A hoist drum winds both ends of one rope at once and is built as two halves welded together at its middle. Design the half next to the gearbox. Distances run from the middle of the drum.

- Rope: 19 mm, pulling 49.7 kN. It must bend round at least 25 rope diameters.
- This half winds 42 m, in one layer, and some turns must always stay on.
- With the hook up, the rope leaves 230 mm from the middle. From there the turns run outward, left-handed. The drum's support at this end is 1.8 m from the middle.
- Rope clamps, each with one M16 screw 30 mm beyond the rope's centre, hold the outer end.
- An end flange is welded on at 1,550 mm. Drive torque of 25.6 kN m enters there.
- Indoors, greased. Twenty a year.

Seamless S355 pipe, 508 mm across with a 25 mm wall, gives the rope a winding diameter of 514 mm, or 27 rope diameters. Only the grooves, clamp holes and ends then need machining.

One turn takes 1.615 m, so 42 m needs 26 turns. I cut 32, which leaves six on the drum to relieve the clamps. The pitch of 23 mm keeps neighbouring turns 4 mm apart. The groove's radius is 10 mm, so a 20 mm ball mill cuts it in its own shape.

The groove is 7 mm deep and leaves 18 mm of wall. The rope squeezes that wall with 49,700 / (23 × 18) = 120 MPa, the stress that settles its thickness. Torsion adds about 4 MPa, and bending, 49.7 kN × 1.57 m = 78 kN m, about 25 MPa.

Three M16 holes for the clamps follow the last quarter turn, 40° apart. Beyond them the pipe runs on plain to the end flange at 1,550 mm.

The part in FreeCAD (millimetres):

```python
"""Left hand shell."""

import math

import FreeCAD as App
import Part
from FreeCAD import Vector


class DRUM:
    d = 508
    wall = 25
    half = 1550
    groove_r = 10
    pitch = 23
    turns = 32
    first = 230


WRAP_R = DRUM.d / 2 + 3  # to the rope's centre


class CLAMP:
    angles = (-10, -50, -90)
    beyond = 30
    screw = 16


def polar(r, degrees):
    return r * math.cos(math.radians(degrees)), r * math.sin(math.radians(degrees))


def groove_z(degrees):
    """Where the groove lies along a shell, so many degrees before (-) its outer end."""
    return DRUM.first + DRUM.pitch * (DRUM.turns + degrees / 360)


def clamp_holes():
    holes = []
    for a in CLAMP.angles:
        start = Vector(*polar(DRUM.d / 2 - DRUM.wall - 2, a), groove_z(a) + CLAMP.beyond)
        holes.append(Part.makeCylinder(CLAMP.screw / 2, DRUM.wall + 4, start, Vector(*polar(1, a), 0)))
    return holes


def make_right_hand_shell():
    """Half of the drum, from its middle along z; it is made in halves to fit the machine's table."""
    helix = Part.makeHelix(DRUM.pitch, DRUM.pitch, WRAP_R)
    along = Vector(0, 2 * math.pi * WRAP_R, DRUM.pitch)
    profile = Part.Wire(Part.makeCircle(DRUM.groove_r, Vector(WRAP_R, 0, 0), along))
    turn = helix.makePipeShell([profile], True, True)

    # The cylinder's seam is turned away from the ends of the groove
    shell = Part.makeCylinder(DRUM.d / 2, DRUM.half)
    shell.rotate(Vector(0, 0, 0), Vector(0, 0, 1), 45)
    shell = shell.cut(Part.makeCylinder(DRUM.d / 2 - DRUM.wall, DRUM.half))
    shell = shell.cut(clamp_holes())
    shell = shell.cut([turn.translated(Vector(0, 0, DRUM.first + DRUM.pitch * k)) for k in range(DRUM.turns)])
    shell = shell.cut([
        Part.makeSphere(DRUM.groove_r + 0.02, Vector(WRAP_R, 0, groove_z(a)), Vector(0, 1, 0))
        for a in (0, -360 * DRUM.turns)
    ])
    return shell


result = make_right_hand_shell().mirror(Vector(0, 0, 0), Vector(0, 1, 0))
Part.show(result)
```
